This small door carries the gas alarm and pressure displays on the front of a furnace's control cabinet and swings 165° for access to their wiring. It closes flush in an opening 438 wide and 260.4 high; all positions are from that opening's lower left corner. Two weld-on hinges turn about x 436, 4.5 mm before the face, at heights 40 and 220, and a stop tab stands 20 mm behind the face. Snap-in units that close on a 1.5 mm panel need these cut-outs: eight meters of 45 x 22.2 at x 102 and 182, heights 62, 106, 150 and 194; an alarm of 176 x 118 (1.3 kg) at 314, 130; a latch of 24 x 106 at 36, 130. Indoors, 150 a year.

The door must stay flat although ten cut-outs take much of its face, and its sheet must suit the units' catches. I fold it from 1.5 mm DC01 steel as a tray, 428 x 252 mm, with a 20 mm flange on all four sides. The flanges stiffen the face, meet the stop tab, and give the hinges an edge to be welded to.

The gap is 4 mm at the hinges, top and bottom, and 6 mm at the latch side. The narrowest strips left between cut-outs are about 22 mm, beside the alarm and between the meters.

A laser cuts all the openings in one pass without tools of their own, which suits 150 a year. Inside bend radii equal the sheet's thickness, and the flanges stop short of the corners so that they fold freely. Powder coating follows once the hinges are on.

The model, in OpenSCAD:

```openscad
// Monitor door. The constants are places in the cabinet, where the opening's lower left corner is at x -274, z 950.
// The solid's origin is the door's own lower left front corner, 6 to the right of that and 4 above it; y runs back from the face.

$fn = 96;

SKIN = 1.52;
SPLIT_Z = 1250;
RAIL = 38.1;
BAY_X1 = 164;  // right edge of the opening
HEAD_Z = SPLIT_Z - SKIN - RAIL;
FASCIA_Z = 950;
DOOR_DEEP = 20;
DOOR_GAP = 4;
ANALYSER_PLATE_X1 = -274;
LATCH_DEEP = 14;

MONITOR_DOOR_X0 = ANALYSER_PLATE_X1 + 6;
MONITOR_DOOR_X1 = BAY_X1 - DOOR_GAP;
MONITOR_DOOR_Z0 = FASCIA_Z + DOOR_GAP;
MONITOR_DOOR_Z1 = HEAD_Z - DOOR_GAP;
MONITOR_DOOR_MID_Z = (MONITOR_DOOR_Z0 + MONITOR_DOOR_Z1) / 2;

// A flush slide latch: its face, the rim round its cut-out, and how far its middle lies from the opening's left edge.
LATCH_WIDE = 28;
LATCH_HIGH = 110;
LATCH_RIM = 2;
LATCH_REACH = 36;

METER_CUT = [45, 22.2];
METER_DEEP = 60;
METERS_X = [-172, -92];
METERS_Z = [for (k = [0:3]) 1144 - 44 * k];
ALARM_X = 40;
ALARM_CUT = [176, 118];
ALARM_DEEP = 110;

eps = 0.01;

function arc(x, y, r, from, to, n = 24) =
    [for (k = [0:n]) let (a = from + (to - from) * k / n) [x + r * cos(a), y + r * sin(a)]];

// Section of a sheet with a flange folded up at both ends, with an inside radius of one thickness.
module channel(wide, deep, t) {
    polygon(concat(
        [[0, deep]],
        arc(2 * t, 2 * t, 2 * t, 180, 270),
        arc(wide - 2 * t, 2 * t, 2 * t, 270, 360),
        [[wide, deep], [wide - t, deep]],
        arc(wide - 2 * t, 2 * t, t, 360, 270),
        arc(2 * t, 2 * t, t, 270, 180),
        [[t, deep]]
    ));
}

// A sheet at the front, with flanges folded back along its four sides and open corners.
module door_leaf(wide, deep, high, t) {
    translate([0, 0, 2 * t])
        linear_extrude(high - 4 * t)
            channel(wide, deep, t);
    translate([wide - 2 * t, 0, 0])
        rotate([0, -90, 0])
            linear_extrude(wide - 4 * t)
                channel(high, deep, t);
}

// A pocket from the front, centred on x and z.
module front_cut(x, z, size, deep) {
    translate([x - size[0] / 2, -eps, z - size[1] / 2])
        cube([size[0], deep + eps, size[1]]);
}

difference() {
    door_leaf(MONITOR_DOOR_X1 - MONITOR_DOOR_X0, DOOR_DEEP, MONITOR_DOOR_Z1 - MONITOR_DOOR_Z0, SKIN);

    // Features are placed by the layout's sizes, while the piece keeps its origin at its own corner.
    translate([-MONITOR_DOOR_X0, 0, -MONITOR_DOOR_Z0]) {
        for (z = METERS_Z, x = METERS_X)
            front_cut(x, z, METER_CUT, METER_DEEP);
        front_cut(ALARM_X, MONITOR_DOOR_MID_Z, ALARM_CUT, ALARM_DEEP);
        front_cut(ANALYSER_PLATE_X1 + LATCH_REACH, MONITOR_DOOR_MID_Z,
                  [LATCH_WIDE - 2 * LATCH_RIM, LATCH_HIGH - 2 * LATCH_RIM], LATCH_DEEP);
    }
}
```
